Two of these upright pieces connect a robot's sloping front bumper to the crossbar that slides behind it, and also hold a strip that carries a rubber apron. In the upright plane, from a datum at mid height of the crossbar's front face (70 mm high), the bumper's mounting pad runs from 27 mm forward and 57 mm down to 121 mm forward and 97 mm up, and the underside of the apron strip from 86 mm forward and 112 mm up to 101 mm forward and 91 mm up. At worst one piece takes 1.15 kN backward, 125 mm above the datum, or 250 N sideways 110 mm ahead of it; with mud and rain all year, the build needs 120 annually.

Three steel faces at three angles have to be joined in one plane, so a flat plate with one straight edge for each is enough. It is laser-cut from S235, which sets all the angles and saves a bending jig.

The edge on the pad is 145 mm long and stops short of the pad's ends, which leaves room to close the weld. The edge on the crossbar is 58 mm high, 6 mm inside the bar at top and bottom. The strip is supported over its full 26 mm.

The root at the crossbar is the weakest section. Backward load gives 1150 × 125 = 144 Nm on 12 × 58 mm, or 21 MPa. The sideways push gives 27.5 Nm about the thin axis, or 20 MPa at 12 mm; a 4 mm plate would see about 180 MPa there. So the side load, not the impact, asks for thick plate.

These three edges are welded, and the whole carrier is powder-coated. The weld under the strip needs room on the plate's inner side, beside the strip's outermost M6 tapped hole. I ask the designers of the strip and the apron to put that hole 20 mm inboard of the plate's middle in both, at each end, which leaves 11 mm between thread and plate. The strip and the apron are still drawn with it 10 mm inboard, where only 1 mm is left and the weld would run into the thread, so it must move before they are made.

The model, in CadQuery:

```python
"""Bumper gusset, in the robot's coordinates: -y is forward and z is up. The brief's datum is at y = 62, z = 330; the plate's middle is on x = 0."""

import math
import cadquery as cq

CHIN_LOW = (45, 562)  # y, z
BUMPER_SECTION = [(-112, 504), (-152, 454), (20, 210), (54, 232), (-92, 470)]  # y, z
SHEET_T = 4
APRON_T = 3
APRON_SLOPE = 56
APRON_STRIP, APRON_STRIP_T = (196, 138, 164), 6
ROD_Z = 330
CROSSBAR_Y = 62
CROSSBAR_T = 12
CROSSBAR_H = 70
BUMPER_PAD_RUN = (45, 225)
RIVET_NUT_HEAD = 1.5
X = cq.Vector(1, 0, 0)


def on_section(plane, run, height):
    """The y, z of a point that far along the plane's y and above the plane."""
    return plane.toWorldCoords((0, run, height)).toTuple()[1:]


BUMPER_BACK = cq.Plane(
    (0, *BUMPER_SECTION[3]),
    -X,
    (cq.Vector(0, *BUMPER_SECTION[4]) - cq.Vector(0, *BUMPER_SECTION[3])).cross(X),
)
APRON_ANGLE = math.radians(90 + APRON_SLOPE)
APRON_PLANE = cq.Plane((0, *CHIN_LOW), -X, (0, math.cos(APRON_ANGLE), math.sin(APRON_ANGLE)))  # its y runs down the slope

on_pad = [
    on_section(BUMPER_BACK, run, RIVET_NUT_HEAD + SHEET_T)
    for run in (BUMPER_PAD_RUN[1] - 25, BUMPER_PAD_RUN[0] + 10)
]
on_strip = [on_section(APRON_PLANE, run, -APRON_T - 0.5 - APRON_STRIP_T) for run in APRON_STRIP[1:]]

result = (
    cq.Workplane("YZ")
    .polyline([
        *on_pad,
        (CROSSBAR_Y, ROD_Z - CROSSBAR_H / 2 + 6),
        (CROSSBAR_Y, ROD_Z + CROSSBAR_H / 2 - 6),
        *on_strip,
    ])
    .close()
    .extrude(CROSSBAR_T / 2, both=True)
)
```
